Four of these stand in each instrument's drip pan, 1,600 a year. Together they do two things: they locate the pan on the deck below, and a lift-out rack plate above.

Measure from the upper face of the pan's floor.

- Pan floor: 5052 aluminium, 1.52 thick, with a 7.9 mm hole. The joint with the stud must be permanent and tight against water and solvents.
- Deck: directly below the pan, 2.66 thick, with an 8.1 mm hole and slot for the rear studs and loose 9.1 mm holes for the front ones.
- Rack plate: 2.28 thick, its underside at 4 mm, with a 14 mm hole and slot at the rear and loose 15 mm holes in front. Racks are set down on its top, over 4 mm pins of its own, 6 high, and must stand flat, so no stud may rise above it.

Plate and pan are set down by hand, without looking closely. Allow 25 N on each stud.

A permanent tight joint to an aluminium pan means welding, so the stud is aluminium too: 6061, turned from bar and anodised together with the pan.

The shoulder is 20 across and 4 high. It sets the plate's height, and its rim gives the weld a full circle on the floor.

Below, a 7.8 mm spigot reaches 6.5 down. Its first 4.5 mm are straight, which covers the pan's floor and the whole deck. The last 2 mm taper, so the pan finds its holes when it is lowered.

Above the shoulder a 13.7 mm nose enters the plate's 14 mm hole. It has 1.1 mm of straight side to locate, then a 1.1 mm cone to lead in. It ends 0.08 below the plate's top, so racks stand flat over it. The 25 N is trivial for a shoulder of this size.

The model, in OpenSCAD:

```openscad
// Locating stud.

$fn = 96;

STUD_D = 20;
STUD_SHOULDER = 4;
STUD_H = 6.2;
STUD_HOLE = 14;
STUD_CONE = [1.7, 1.1];
SPIGOT_D = 7.8;
SPIGOT_L = 6.5;

STUD_NOSE = STUD_HOLE / 2 - 0.15;
STUD_PROFILE = [
    [0, -SPIGOT_L],
    [SPIGOT_D / 2 - 2, -SPIGOT_L],
    [SPIGOT_D / 2, 2 - SPIGOT_L],
    [SPIGOT_D / 2, 0],
    [STUD_D / 2, 0],
    [STUD_D / 2, STUD_SHOULDER],
    [STUD_NOSE, STUD_SHOULDER],
    [STUD_NOSE, STUD_H - STUD_CONE[1]],
    [STUD_NOSE - STUD_CONE[0], STUD_H],
    [0, STUD_H]
];

rotate_extrude()
    polygon(STUD_PROFILE);
```
